Air hoses reach our small gripper through this fitting, which must also limit how fast the jaws swing. Two sit side by side, 16 mm apart, so we need 1,600 a year.

Datum is the housing's flat face. The port there is an M3 thread, 3 mm deep. A captive polyamide sealing ring goes between, 5.5 mm outside, 2.9 mm inside and 0.8 mm thick. On the outer side the customer screws in an M3 hose fitting. Stay within 10 mm of the face.

Each stroke fills up to 8.2 cm³ at 6 bar and should take no more than 0.2 s, without the user setting anything. Filtered air to 8 bar; people will tighten it with a small spanner.

A fixed orifice can't be set wrongly, so I drill one of 0.8 mm through the stub. I estimate that it fills the 8.2 cm³ in about 0.15 s; this has to be tested.

The piece is turned from 5 mm hexagon bar in 303 stainless, so the spanner flats come with the bar. The corners are turned down to 5.5 mm, to match the sealing ring.

The M3 stub is 3 mm long. With the 0.8 mm ring under it, 2.2 mm enters the port, so it can't bottom before the ring seals. Behind the thread, 1 mm is turned down to 2.3 mm. The ring is pushed over the thread and stays there, so it doesn't get lost when the fitting is removed.

The hexagon is 5.2 mm high, to hold an M3 socket with 3.5 mm of thread. With its ring, the fitting stands 6 mm off the face. A shallow groove runs round the corners.

The part in CadQuery (millimetres):

```python
"""Throttle. Z runs outward from the hexagon's underside; the housing's face, under the sealing ring, is at z = -0.8."""

from math import cos, radians, tan
import cadquery as cq

PITCH = {2.5: 0.45, 3: 0.5, 4: 0.7}
TAP_DRILL = {2.5: 2.05, 3: 2.5, 4: 3.3}
TAP_RUNOUT = 1.6  # pitches of drilled hole below a blind thread
DRILL_POINT = 140
HOLE_LEAD = 0.2
LEAD = 0.3
PORT_M = 3
HEX_AF = 5
HEX_CORNERS = 5.5
HEX_H = 5.2
HEX_TOP_D = 4.8
HEX_CHAMFER = 30
NICK_D, NICK_W, NICK_Z = 5.1, 0.5, 3.2  # groove round a throttle's corners
STUB_L, STUB_RELIEF_D, STUB_RELIEF_W, ORIFICE = 3, 2.3, 1, 0.8
SOCKET_THREAD, SOCKET_LEAD = 3.5, 0.3  # M3 socket for a hose fitting


def turned(*points):
    """A solid of revolution about Z through (radius, z) points."""
    return cq.Workplane("XZ").polyline(points).close().revolve(360, (0, 0, 0), (0, 1, 0))


def drilling(*steps, lead=HOLE_LEAD, point=DRILL_POINT):
    """The room of a stepped hole down -Z: (diameter, depth) from the mouth, with a lead-in and the drill's point."""
    r = steps[0][0] / 2
    points = [(0, 0), (r + lead, 0), (r, -lead)] if lead else [(0, 0), (r, 0)]
    for (d, depth), (next_d, _) in zip(steps, steps[1:]):
        points += [(d / 2, -depth), (next_d / 2, -depth)]
    d, depth = steps[-1]
    return turned(*points, (d / 2, -depth), (0, -depth - d / 2 / tan(radians(point / 2))))


def drill_depth(size, thread):
    return thread + TAP_RUNOUT * PITCH[size]


def tapped(size, thread):
    """The steps of a blind tapped hole."""
    return (size, thread), (TAP_DRILL[size], drill_depth(size, thread))


def hexagon_stud(height):
    """A hexagon with turned and chamfered corners on an M3 stub; the hexagon stands on z = 0."""
    top, corner, r = HEX_TOP_D / 2, HEX_CORNERS / 2, PORT_M / 2
    drop = (corner - top) * tan(radians(HEX_CHAMFER))
    return (
        cq.Workplane("XY")
        .polygon(6, HEX_AF / cos(radians(30)))
        .extrude(height)
        .intersect(turned((0, 0), (corner, 0), (corner, height - drop), (top, height), (0, height)))
        .union(turned((0, 0), (STUB_RELIEF_D / 2, 0), (STUB_RELIEF_D / 2, -STUB_RELIEF_W), (r, -STUB_RELIEF_W), (r, LEAD - STUB_L), (r - LEAD, -STUB_L), (0, -STUB_L)))
    )


throttle = (
    hexagon_stud(HEX_H)
    .cut(turned((NICK_D / 2, NICK_Z), (HEX_AF, NICK_Z), (HEX_AF, NICK_Z + NICK_W), (NICK_D / 2, NICK_Z + NICK_W)))
    .cut(drilling(*tapped(PORT_M, SOCKET_THREAD), lead=SOCKET_LEAD).translate((0, 0, HEX_H)))
    .faces("<Z")
    .workplane(origin=(0, 0, 0))
    .hole(ORIFICE)
)

result = throttle
```
